- Links a gripper's piston to its two jaws: 13 mm up opens each jaw by 10, 13 down closes it.
- Datum: rod axis, with z 0 at the head's underside, jaws closed.
- Jaw slots, one each side: T-shaped, 10.8 wide and 4.12 deep behind a throat 6 wide; lips 3.64 thick. They lean inward going up, 37.6° from the axis; the ramp passes x 14.75 at z 6.3.
- Rod guide: 14 mm bore from z -0.3 to -9.8, with a seal in it.
- Pocket below the head: 40 x 12, widened to Ø16 round the rod. A cover at z 19.7 limits the raised head.
- Piston: seat at z -22.8, socket Ø10 and 2.3 deep, its mouth widened to Ø11.6 for the first 1.2 to hold an O-ring that seals on the spigot, drawn up by an M6 bolt from below.
- At 7 bar: 880 N up, 772 N down; about 890 N sideways if only one jaw meets the work.
- It is lowered into both jaws from above.
- 1,000 a year.

Head and rod are one piece, since a joint between them would sit where the side load acts. 16MnCr5 is turned for the rod, milled for the hooks, then case hardened and ground, because its rod and hooks slide.

The head is 34 long and 6.3 high, which leaves 0.4 mm under the cover when raised. Each slope ends in a flange 10.5 wide and 4 thick on a 5 mm web with 0.5 radii at its roots. Closing at 7 bar, a hook pulls with 386 / sin 37.6° = 633 N, or with 772 / sin 37.6° = 1,265 N if only its jaw meets the work. Chamfers of 0.6 round the flange's foot help it find the jaw slots during assembly.

The rod is ground to 13.95 and steps down to a 9.96 spigot, 2.1 long, which centres the piston while the shoulder takes the upward push. An M6 thread in the end takes the downward pull.

CAD program (CadQuery, mm):

```python
"""Wedge, with z 0 at the head's underside. POCKET_Z, BOSS_Z, SEAT_Z and WEDGE_Z are heights above the gripper's base."""

from math import radians, tan
import cadquery as cq

JAW_STROKE = 10
PISTON_STROKE = 13
SLOPE = JAW_STROKE / PISTON_STROKE
PORT_THREAD = 9.728
TAP_DRILL = {2.5: 2.05, 3: 2.5, 4: 3.3, 5: 4.2, 6: 5, PORT_THREAD: 8.8}
DRILL_ANGLE = 140
EDGE = 0.3  # broken edges and lead-ins
RECESS_DEPTH = 5.4
ROD_D = 14
LEAD_ANGLE = 30
POCKET_Z = 31
BOSS_Z = 21.5
PILOT_H = 1.2
SEAT_Z = RECESS_DEPTH + PILOT_H  # the piston's lower stop
CUP_Z = BOSS_Z - PISTON_STROKE - SEAT_Z
SPIGOT_D = 10
SPIGOT_L = 2.1
BOLT = 6
BOLT_TAP, BOLT_DRILL = 11.5, 14
ROD_PLAY, SPIGOT_PLAY = 0.05, 0.04  # 0.03 of each is left after coating
WEDGE_Z = POCKET_Z + 0.3  # underside of the head, jaws closed
WEDGE_H, WEDGE_TOP_L, WEDGE_L = 6.3, 29.5, 34
HOOK_W, HOOK_T = 10.5, 4  # the flange of each hook
HOOK_LEAD = 0.6  # lead-in round the foot of the flange
WEB_W, WEB_L, WEB_R = 5, 4, 0.5  # the web behind it, with rounded roots
ROD_L = WEDGE_Z - SEAT_Z - CUP_Z
ROD_LEAD = 0.6
ROD_ROOT = 0.5  # radius under the head, whose sides run as far down the rod


def pair(pitch):
    return [-pitch / 2, pitch / 2]


def ramp_plane(top_z):
    """Square to the right ramp at the wedge's top edge: x across the hook, y out of the ramp, z down along it."""
    return cq.Plane(origin=(WEDGE_TOP_L / 2, 0, top_z), xDir=(0, 1, 0), normal=(JAW_STROKE, 0, -PISTON_STROKE))


def stepped_hole(*steps, mouth=0, point=True):
    """What a hole takes away below z = 0: (diameter, depth) for each step, a countersunk mouth and the drill's point."""
    first = steps[0][0]
    z = -(mouth - first) / 2 if mouth else 0
    outline = [(0, 0), (mouth / 2, 0)] if mouth else [(0, 0)]
    for d, depth in steps:
        outline += [(d / 2, z), (d / 2, -depth)]
        z = -depth
    outline.append((0, z - d / 2 / tan(radians(DRILL_ANGLE / 2)) if point else z))
    return cq.Workplane("XZ").polyline(outline).close().revolve(360, (0, 0, 0), (0, 1, 0))


def tapped_hole(thread, tap_depth, drill_depth, mouth=0):
    return stepped_hole((thread, tap_depth), (TAP_DRILL[thread], drill_depth), mouth=mouth)


# Roof-shaped head with a hook on each slope, on its rod
rod_r, spigot_r = (ROD_D - ROD_PLAY) / 2, (SPIGOT_D - SPIGOT_PLAY) / 2
end = -ROD_L - SPIGOT_L

head = (
    cq.Workplane("XZ")
    .polyline([
        (0, 0), (WEDGE_L / 2 - HOOK_LEAD, 0), (WEDGE_L / 2, HOOK_LEAD),
        (WEDGE_L / 2, WEDGE_H - (WEDGE_L - WEDGE_TOP_L) / 2 / SLOPE),
        (WEDGE_TOP_L / 2, WEDGE_H), (0, WEDGE_H),
    ])
    .close()
    .extrude(HOOK_W / 2, both=True)
)
web_sides = (
    cq.Sketch()
    .push([(y, -HOOK_T - WEB_L / 2) for y in pair(HOOK_W)])
    .rect(HOOK_W - WEB_W, WEB_L)
    .reset()
    .vertices()
    .fillet(WEB_R)
)
slots = cq.Workplane(ramp_plane(WEDGE_H)).placeSketch(web_sides).extrude(WEDGE_L, both=True)
leads = (
    cq.Workplane("YZ", origin=(WEDGE_L / 2, 0, 0))
    .pushPoints([(y, 0) for y in pair(HOOK_W)])
    .polygon(4, 2 * HOOK_LEAD)
    .extrude(-HOOK_T)
)
head = head.cut(slots).cut(leads).mirror("YZ", union=True)

rod = (
    cq.Workplane("XZ")
    .moveTo(0, end)
    .lineTo(spigot_r - EDGE, end)
    .lineTo(spigot_r, end + EDGE)
    .lineTo(spigot_r, -ROD_L)
    .lineTo(rod_r - ROD_LEAD * tan(radians(LEAD_ANGLE)), -ROD_L)
    .lineTo(rod_r, ROD_LEAD - ROD_L)
    .lineTo(rod_r, -ROD_ROOT)
    .tangentArcPoint((rod_r + ROD_ROOT, 0), relative=False)
    .lineTo(rod_r + 2 * ROD_ROOT, 0)
    .lineTo(0, ROD_ROOT)
    .close()
    .revolve(360, (0, 0, 0), (0, 1, 0))
)
root_sides = (
    cq.Workplane("XY")
    .pushPoints([(0, y) for y in pair(HOOK_W + ROD_D)])
    .box(ROD_D, ROD_D, 2 * ROD_ROOT)
)
bolt_hole = (
    tapped_hole(BOLT, BOLT_TAP, BOLT_DRILL, BOLT + 2 * EDGE)
    .rotate((0, 0, 0), (1, 0, 0), 180)
    .translate((0, 0, end))
)

result = head.union(rod).cut(root_sides).cut(bolt_hole)
```
